- Protects the cables where they pass through a hollow steel joint hub in a robot arm.
- Datum: the hub's end face, z 0. The hub's bore is Ø44 down to z −81. A casting with a Ø45 hole follows, down to z −90, and opens into a free room.
- The hub's end is Ø50 outside, and a shaft seal is pushed over it.
- Up to 14 lines pass through: six of Ø7, six of Ø5.5, one of Ø6 and one of Ø3. They twist by up to 180° each way and rub on the wall and on both mouths.
- It has to stay in place without glue, and come out for service.
- 600 a year.

Cables that twist against a steel edge wear through, so the hub gets a smooth sleeve of acetal, turned from tube. The wall is 2 mm, which leaves a Ø40 way. The lines fill about 410 of its 1,257 mm².

The outside is Ø44.09, a light press in the hub's Ø44 bore. A flange 3 mm thick and Ø50 across sits on the hub's end, level with the hub's outside, so the seal still slides over. Its mouth is rounded to 2.5 mm, and the far mouth is chamfered.

The sleeve is 97.5 mm long and stands out past the casting at z −90. A groove there takes a light retaining ring, which keeps the sleeve from working out and snaps off for service.

The part in CadQuery (millimetres):

```python
"""Main liner. The hub's end face, z 0 in the brief, is at z 38 (HUB_END) here."""

import cadquery as cq

ACETAL_FIT = 0.09
LEAD_IN = 0.5

CASE_DEPTH, GEAR_PLATE, CASE_FLOOR = 27, 10, 10
MOTOR_FACE = CASE_DEPTH + GEAR_PLATE
HUB_END = MOTOR_FACE + 1
LINK_WALL = 12
CAP_THICKNESS = 8

bearing_width = 16
tube = 50
way = 44  # the hub's bore

back = -CASE_FLOOR - bearing_width
sleeve_end = back - 2
link_face = sleeve_end - CAP_THICKNESS - 4

RETAINER_GROOVE = (0.4, 0.8)
groove_depth, groove_width = RETAINER_GROOVE

liner_ring_at = link_face - LINK_WALL - 1

bore, outside, end = way / 2 - 2, (way + ACETAL_FIT) / 2, liner_ring_at - 3.5
flange, top = tube / 2, HUB_END + 3
bore_chamfer, bore_round = 0.8, 2.5

# A half section through (radius, height) corners.
result = (
    cq.Workplane("XZ")
    .moveTo(bore, end + bore_chamfer)
    .lineTo(bore + bore_chamfer, end)
    .lineTo(outside - LEAD_IN, end)
    .lineTo(outside, end + LEAD_IN)
    # retaining ring's groove
    .lineTo(outside, liner_ring_at - groove_width)
    .lineTo(outside - groove_depth, liner_ring_at - groove_width)
    .lineTo(outside - groove_depth, liner_ring_at)
    .lineTo(outside, liner_ring_at)
    # flange on the hub's end face
    .lineTo(outside, HUB_END)
    .lineTo(flange, HUB_END)
    .lineTo(flange, top - LEAD_IN)
    .lineTo(flange - LEAD_IN, top)
    .lineTo(bore + bore_round, top)
    .tangentArcPoint((bore, top - bore_round), relative=False)
    .close()
    .revolve(360, (0, 0, 0), (0, 1, 0))
)
```
